Screwed-on plates, 6 mm thick, close both ends of a welded box beam whose inside is 150 x 150 mm. They must come off again, because the fitters reach through the open ends to tighten the bridge bolts and the rail seats on the beam are milled with the ends clear. Design the part inside the beam's end that the plate is screwed to. Each end plate has four 6.6 mm holes, 38 mm to either side of the beam's centre and 63 mm above and below it, and an 80 mm hand hole in the middle that must stay free. Allow a 200 N knock on the plate. The machine stands indoors. We use 480 a year, two at each beam end.

A 5 mm beam wall has no room for an M6 thread in its edge, so thread has to be added inside it. This lug is a bar of S235, 100 x 24 x 12 mm, laser-cut, then drilled and tapped in a jig, and welded against the beam's upper or lower wall, flush with the end.

One lug carries both screws of its wall, 76 mm apart, so their spacing comes from the jig and not from the welder. With the holes on its centreline, 24 mm of height puts the lug's long edge exactly on the wall, 75 mm from the beam's centre. Its other edge is at 51 mm, 11 mm clear of the hand hole.

The 12 mm thickness gives an M6 x 16 screw 10 mm of thread behind the 6 mm plate. A 200 N knock is slight for four such screws.

The model, in build123d:

```python
"""End lug."""

from build123d import *

SUB = Mode.SUBTRACT
MIDDLE = [(0, 0)]


def both(*values):
    return [side * v for v in values for side in (-1, 1)]


def grid(xs, ys):
    return [(x, y) for x in xs for y in ys]


PAD_T = 12
END_LUG_L, END_LUG_H, END_LUG_SCREWS = 100, 24, both(38)


def span(size):
    """A size about the middle, or a pair from - to."""
    return sorted(size) if isinstance(size, tuple) else (-size / 2, size / 2)


def raise_sketch(sketch, plane, z, mode):
    low, high = span(z)
    extrude(plane.offset(low) * sketch, amount=high - low, dir=plane.z_dir, mode=mode)


def pad(width, height, z, r=0, at=MIDDLE, plane=Plane.XY, mode=Mode.ADD):
    with BuildSketch() as outline:
        with Locations(*at):
            if r:
                RectangleRounded(width, height, r)
            else:
                Rectangle(width, height)
    raise_sketch(outline.sketch, plane, z, mode)


def boss(d, z, at=MIDDLE, plane=Plane.XY, mode=Mode.ADD):
    low, high = span(z)
    with Locations(*[plane.location * Pos(x, y, (low + high) / 2) for x, y in at]):
        Cylinder(d / 2, high - low, mode=mode)


def holes(d, z, at=MIDDLE, plane=Plane.XY):
    boss(d, z, at, plane, SUB)


with BuildPart() as lug:
    pad(END_LUG_L, END_LUG_H, PAD_T, 2, plane=Plane.YZ)
    holes(6, PAD_T, grid(END_LUG_SCREWS, [0]), Plane.YZ)

result = lug.part
```
